Design the pad between a quadcopter's top plate and its battery, 400 a year. A strap holds the pack, of up to 105 g; the pad must keep it from sliding and from resting on metal. At full thrust the pack presses with 6 N.

Take as datum the midpoint between two screw heads that stand on the plate, 9.7 mm either side. They are 3.8 mm across and 1.3 mm high.

The plate is 28.2 mm wide, narrowing to 24.8 mm from 15 to 23 mm behind the datum, and has a pointed ear on each side 4 mm ahead, which reaches 19.2 mm off centre. Two strap openings lie 5.8 to 9.2 mm off centre, between 8.5 and 22.6 mm behind. A long opening over the wiring runs down the middle to past the pad's rear end; leave it uncovered. It starts 16 mm ahead on the centre line and 21 mm ahead at 6 mm either side. It is 6 mm wide, and spreads to about 13.5 mm toward its front end and again beyond 22 mm behind. An action camera mount begins 37 mm ahead. Two more screw heads, 3.8 mm across and 2 mm high, stand 37.2 mm behind, 10.8 mm either side; the pack must lie between them and the mount. The pad must be easy to replace when torn.

The screw heads set the thickness. They stand 1.3 mm high, so a 1.5 mm rubber sheet brings the pack 0.2 mm above them. The 6 N is spread over roughly 10 cm², less than 0.01 MPa. The strap presses harder: pulled to some 30 N on either side, it brings the total to 66 N and 0.07 MPa. That squeezes rubber of about 3 MPa by some 2%, or 0.03 mm, and so not down to the steel.

The two heads behind the pad stand 2 mm high, 0.5 mm above its face. A pack that reaches them would rest on steel, so it must end less than 35 mm behind the datum. With the mount 37 mm ahead, that leaves room for a pack 72 mm long.

The pad is cut to its outline from flat sheet, which needs no mould, and its self-adhesive back lets a torn one be peeled off and replaced.

It is about 54 mm long and follows the plate's edge, ears and waist included, for the most grip. Round the screw heads are 4.2 mm holes. The two strap openings are repeated, so the strap passes straight through.

Along the middle the pad is open to the rear, which makes it a long U: two legs joined at the front. That leaves the plate's wiring opening uncovered, but for a sliver up to 0.7 mm wide at the inner rear corner of each leg. There the pad as drawn misses the brief, and both corners must be cut back to the opening's edge: in `pad_half`, `(6, 44, 0.5), (3.1, 41.2, 2)` must take the place of `(3.1, 43.3, 3.2)`.

The model, in build123d:

```python
"""Battery pad. It lies on z = 0; +y points to the rear, and the datum between the screw heads is at y = 19.4."""

from build123d import *

head_room = 4.2
middle_post = (9.7, 19.4)
pad_t = 1.5  # the two low screw heads lie just under its face
waist = [(12.4, 42.2, 1.5), (12.4, 34, 1.5), (14.1, 31.6, 1.5), (14.1, 21.4, 1), (19.4, 15.4, 0.4), (14.1, 10.4, 1)]
slot_nose = [(2.9, 7.3, 1.5), (6.9, 0.7, 1.2), (6, -2.6, 0.9), (0, 3.1, 0.6)]
strap_window = [(9.2, 42, 0.8), (9.2, 31.7, 1), (5.8, 27.9, 0.8), (5.8, 38.3, 1)]
pad_half = [(0, -8.3, 2), (14.1, -3.2, 2.5), *waist[::-1], (14.1, 44.6, 0.8), (14.1, 45.9, 0.4), (3.1, 43.3, 3.2), *slot_nose]


def outline(corners, plane=Plane.XY):
    """A face through the corners, each rounded to its radius."""
    with BuildSketch(plane) as face:
        with BuildLine():
            FilletPolyline([corner[:2] for corner in corners], radius=[corner[2] if len(corner) > 2 else 0 for corner in corners], close=True)
        make_face()
    return face.sketch


def whole(half):
    return half + [(-x, y, r) for x, y, r in reversed(half) if x]


def flipped(corners):
    return [(-x, y, r) for x, y, r in corners]


def pair(*spots):
    return [(side * x, y) for x, y in spots for side in (1, -1)]


with BuildPart() as pad:
    with BuildSketch():
        add(outline(whole(pad_half)))
        for window in (strap_window, flipped(strap_window)):
            add(outline(window), mode=Mode.SUBTRACT)
        with Locations(pair(middle_post)):
            Circle(head_room / 2, mode=Mode.SUBTRACT)
    extrude(amount=pad_t)

result = pad.part
```
